Two of these beams span the open top of a food blender's trough, one at each end of the loading hatches, and carry the sealed edges of the hatches' grates and of the covers beyond; 60 are needed a year. Each fits between two end pieces 1,047 mm apart, with its top level with the trough's rim, and the mixing ribbons pass 129 mm below that level. From the hatch's edge, the grate's frame covers the first 22 mm, its studs stand at 37 mm and the door's clamp blocks take up 46.5 to 91.5 mm, while the cover needs 18 mm at the far edge and, on one beam, a sensor on its bracket in front of that; operators may rest four 25 kg sacks, 981 N, on the middle, and no powder may collect in the beam above the product.

Anything open above the product would gather powder and drop it into a later batch, so the beam is a closed box section. The end pieces shut its ends.

The top is 150 mm wide. Grate, studs and clamp blocks use 91.5 mm from one edge and the cover 18 mm from the other, which leaves about 40 mm for the cover's sensor bracket.

The section is 50 mm deep with a 3 mm wall. Four sacks in the middle give 981 × 1,047 / 4 = 257,000 N mm, about 12 MPa, and a sag of 0.2 mm. The seals on top therefore stay evenly pressed. The underside remains 79 mm above the ribbons.

Stainless box section is bought in lengths and sawn to 1,047 mm. Its corners come rounded, 6 mm outside, and no fold or long seam has to be made.

The model, in CadQuery:

```python
"""Cross channel."""

import cadquery as cq

SHEET = 3  # the beam's wall; also its inner corner radius
PLATE = 10  # each end piece, between the beam and the trough's wall
TROUGH_R = 533.5
CHANNEL_W = 150
CHANNEL_DEEP = 50
CHANNEL_X = TROUGH_R - PLATE
w = CHANNEL_W
length = 2 * CHANNEL_X

bore = (
    cq.Workplane("XY", origin=(0, 0, -CHANNEL_DEEP / 2))
    .box(length, w - 2 * SHEET, CHANNEL_DEEP - 2 * SHEET)
    .edges("|X")
    .fillet(SHEET)
)

result = (
    cq.Workplane("XY", origin=(0, 0, -CHANNEL_DEEP / 2))
    .box(length, w, CHANNEL_DEEP)
    .edges("|X")
    .fillet(2 * SHEET)
    .cut(bore)
)
```
